The head of a small C-frame press carries the air cylinder above the table and holds the bush that keeps the ram from turning. Measured from the ram's axis, the cylinder's 75 mm square cap sits on top, with a 44.85 mm spigot 11 mm long and four M8 threads on a 56.5 mm square; a bronze bush with an 18.04 mm press seat 9.5 mm long stands 57 mm behind; and underneath, an 80 mm wide steel box column reaches from 82 to 157 mm behind, its two 4.76 mm side walls running forward to 5 mm behind the axis. Some 300 a year are needed for dry workshops, the cylinder pulls upward with up to 2,240 N 15 times a minute, and its seat must lie parallel to the table within 0.1 mm in 100 mm.

Squareness decides how this plate is made. Welding it to the column pulls it out of true, so it is laser cut from 12.7 mm S235, welded on, and only then faced to 10 mm and bored in one set-up from the table. S235 suits the weld to a steel column.

The plate is 198 × 80 mm: as wide as the column, and reaching 38 mm ahead of the axis to support the whole cap. The 10 mm thickness holds the bush's full 9.5 mm seat. It also carries the two front screws, which pull 1,120 N at 33 mm ahead of the side walls' tips. The spigot bore leaves 36 mm of width there, so the stress is about 1,120 × 33 / (36 × 10² / 6) = 62 MPa.

The 45 mm bore centres the spigot with 0.15 mm of play, so the four 9 mm screw holes can be loose. The bush's seat is 18 H7 for the press fit. Both bores have a 0.5 mm lead-in on top, where their parts enter.

The model, in CadQuery:

```python
"""Head plate. Its top and all its holes are machined in the welded frame, square to the table."""

import cadquery as cq

SIDES = (-1, 1)
M3 = 3
M4 = 4
M5 = 5
M6 = 6
M8 = 8
CLEARANCE = {M3: 3.4, M4: 4.5, M5: 5.5, M6: 6.6, M8: 9}
EDGE = 0.5  # usual chamfer
CORNER_R = 1.5
COLUMN_W = 80
HEAD_L, HEAD_T, HEAD_FRONT = 198, 10, -38
GUIDE_X = 57
GUIDE_SEAT_D = 18
BOLT_SQUARE = 56.5
SPIGOT_D = 45
BOLTS = [(sx * BOLT_SQUARE / 2, sy * BOLT_SQUARE / 2) for sx in SIDES for sy in SIDES]

head = (
    cq.Workplane("XY")
    .center(HEAD_FRONT + HEAD_L / 2, 0)
    .rect(HEAD_L, COLUMN_W)
    .extrude(HEAD_T)
    .edges("|Z")
    .fillet(CORNER_R)
)
head = (
    head.faces(">Z")
    .workplane(origin=(0, 0, 0))
    .hole(SPIGOT_D)  # ISO 15552 mounting, 63 bore
    .pushPoints(BOLTS)
    .hole(CLEARANCE[M8])
    .pushPoints([(GUIDE_X, 0)])
    .hole(GUIDE_SEAT_D)
)
mouths = cq.selectors.RadiusNthSelector(-2) + cq.selectors.RadiusNthSelector(-1)
head = head.faces(">Z").edges(mouths).chamfer(EDGE)  # lead-ins for the spigot and the bush

result = head
```
